A tag-reading arm lifts about a level pin. The pin's bracket is a 6.35 mm steel plate: an upright cheek, with a level tab folded backward at its lower right for the swing pivot. When someone pushes the arm's tip sideways with 150 N, 952 mm left of the pin, the narrow neck between cheek and tab bends. Design a stiffener for that neck, to be welded in. 200 a year.

Datum: the pin's axis and the cheek's rear face.
- Tab: left edge 48 right, between 36.7 and 43 down, reaching well back.
- Fold between cheek and tab: 8 mm inside radius, with a relief cut at its left end. The cheek has no metal at the tab's level from about 35 to 48 right.
- Spring round the pin: 51.5 mm across. Its fixed leg passes the tab's level about 56 mm behind the cheek, 1 left.
- Nut on the cheek's rear: 28 mm across corners, centred 27 right, 64 down.

The neck is weak because the push bends a 6.35 mm plate across its thickness. A plate lying level meets the same push edgewise, so I carry the tab on to the left, along the cheek's back.

It is the tab's thickness, 6.35 mm, and lies flush with it, so the two are butt-welded from both sides; fillet welds join it to the cheek. There it clears the spring by 11 mm above and the nut by 7 mm below.

At the tab it is 44 mm deep, less a 12 mm corner that is cut off to clear the fold's relief. The 32 mm left has a section modulus of 1,084 mm³. With 150 N at 1,000 mm it sees 138 MPa even if it takes everything, which S355 bears. From there it runs 80 mm and tapers to 8 mm, as the cheek takes over the load. One flat laser cut, zinc-plated after welding.

CAD program (OpenSCAD, mm):

```openscad
// Arm rib.
//
// Carries the bracket's tab on to the left, under the pin; fillet-welded to the cheek's back and butt-welded to the tab, from both sides.
//
// The origin is on the cheek's rear face, 48 right of the pin's axis and 43 below it: the lower left edge of the tab. x points right, y back and z up.

$fn = 96;

heavy = 6.35;

// Arm rib
length = 80;
root = 44;    // depth at the tab
tip = 8;      // depth at the tip
corner = 12;  // corner cut off at the bend

module arm_rib() {
    linear_extrude(heavy)
        polygon([[-length, 0], [-corner, 0], [0, corner], [0, root], [-length, tip]]);
}

arm_rib();
```
